This piece closes the gas end of a plasma tube and takes the customer's gas line, a 1/4 inch face-seal nut with 9/16-18 thread. It sees O2, H2, NF3 and CF4 at up to 500 sccm, with vacuum inside.

Take the end face of the collar it sits on as Z0, outwards positive. The collar is 53 mm across, with four M4 threads on a 44 mm circle at 45 degrees. A groove in its face, 35 mm across and 1.5 deep, holds a 30 x 2 O-ring. Its bore is 29.2 mm and 8.4 deep, and at the bottom a 25 x 2.5 O-ring round the tube needs 3.4 mm of room. The tube is 25.4 mm outside and ends at Z3, give or take 0.5. The case panel's outer face is at Z11.5 with a 54.5 mm hole, and the piece must come off from outside. Make 150 a year.

I turn it in one piece from 316L bar, so there is no weld or joint in the gas path, and electropolish it.

The base is 53 mm across and seats metal to metal on the collar, so the groove alone sets the 25% squeeze. It is 13 mm thick, which brings the screw heads outside the panel. A 29.1 mm nose, 5 mm long, leaves the tube's ring exactly its 3.4 mm. Inside the nose a 25.8 mm socket ends at Z3.5 and stops the tube.

The gas end is a standard male face seal: 4.6 mm bore, a rounded bead on a 7.85 mm circle, and a thread relief behind the 9/16-18 thread. Between thread and base is a 16 mm hexagon, 13.3 mm long. A second spanner there takes the nut's torque, so it doesn't go into the four screws. The rim round the seal face is broken by only 0.2 mm. The bore's mouth is drawn sharp and is just deburred.

The model, in build123d:

```python
"""Gas inlet."""

from math import cos, radians, sin
from build123d import *

GAS_THREAD = 14.29  # face seal 1/4, 9/16-18 UNF
CLEAR = {3: 3.4, 4: 4.5, 6: 6.6}
COLLAR_D = 53
GLAND_PCD = 44
GLAND_SCREWS = [(GLAND_PCD / 2 * cos(radians(a)), GLAND_PCD / 2 * sin(radians(a))) for a in range(45, 360, 90)]
EDGE, FINE_EDGE = 0.3, 0.2  # edge breaks; the fine one on the rim round the seal face
NOSE_D, NOSE_L, TUBE_SOCKET = 29.1, 5, 8.5  # the nose shuts the tube's O-ring in
INLET_L, INLET_T, GAS_BORE, GAS_HEX = 42, 13, 4.6, 16
GAS_NOSE_D, GAS_NOSE_L, GAS_MALE_L = 12.2, 4.8, 15.7
GAS_RELIEF_D, GAS_RELIEF_L = 12.2, 3
OVER_HEX, HEX_BEVEL = 19, 1.8
BEAD_D, BEAD_H, BEAD_W = 7.85, 0.4, 2
TUBE_BORE = 25.8
BASE = (Align.CENTER, Align.CENTER, Align.MIN)


def rod(d, start, end, mode=Mode.ADD):
    """A cylinder along z."""
    with Locations((0, 0, start)):
        Cylinder(d / 2, end - start, align=BASE, mode=mode)


def bore(d, start, end):
    rod(d, start, end, Mode.SUBTRACT)


def hexagon(flats, start, end, mode=Mode.ADD):
    with BuildSketch(Plane.XY.offset(start)) as section:
        RegularPolygon(flats / 2, 6, major_radius=False)
    extrude(section.sketch, end - start, mode=mode)


def holes(face, places, d, depth=None):
    with Locations(face), Locations(*places):
        Hole(d / 2, depth)


def gland(thickness):
    """The base, with its nose and socket. It seats on the collar at z = 0."""
    with BuildPart() as base:
        rod(COLLAR_D, 0, thickness)
        chamfer(base.edges().filter_by(GeomType.CIRCLE), EDGE)
        rod(NOSE_D, -NOSE_L, 0)
        chamfer(base.edges().sort_by(Axis.Z)[0], EDGE)
        bore(TUBE_BORE, -NOSE_L, TUBE_SOCKET - NOSE_L)
        holes(Plane.XY, GLAND_SCREWS, CLEAR[4])
    return base.part


shoulder, face = INLET_L - GAS_MALE_L, INLET_L - BEAD_H
with BuildPart() as inlet:
    rod(OVER_HEX, INLET_T, shoulder)
    chamfer(inlet.edges().sort_by(Axis.Z)[-1], HEX_BEVEL)
    hexagon(GAS_HEX, INLET_T, shoulder, Mode.INTERSECT)
    rod(GAS_THREAD, shoulder + GAS_RELIEF_L, INLET_L - GAS_NOSE_L)
    chamfer(inlet.edges().sort_by(Axis.Z)[-1], 1)
    rod(GAS_NOSE_D, INLET_L - GAS_NOSE_L, face)
    chamfer(inlet.edges().sort_by(Axis.Z)[-1], FINE_EDGE)
    rod(GAS_RELIEF_D, shoulder, shoulder + GAS_RELIEF_L)
    add(gland(INLET_T))
    with BuildSketch(Plane.XZ):
        with BuildLine():
            bead = ThreePointArc(((BEAD_D - BEAD_W) / 2, face), (BEAD_D / 2, INLET_L), ((BEAD_D + BEAD_W) / 2, face))
            Line(bead @ 1, bead @ 0)
        make_face()
    revolve(axis=Axis.Z)
    Hole(GAS_BORE / 2)

result = inlet.part
```
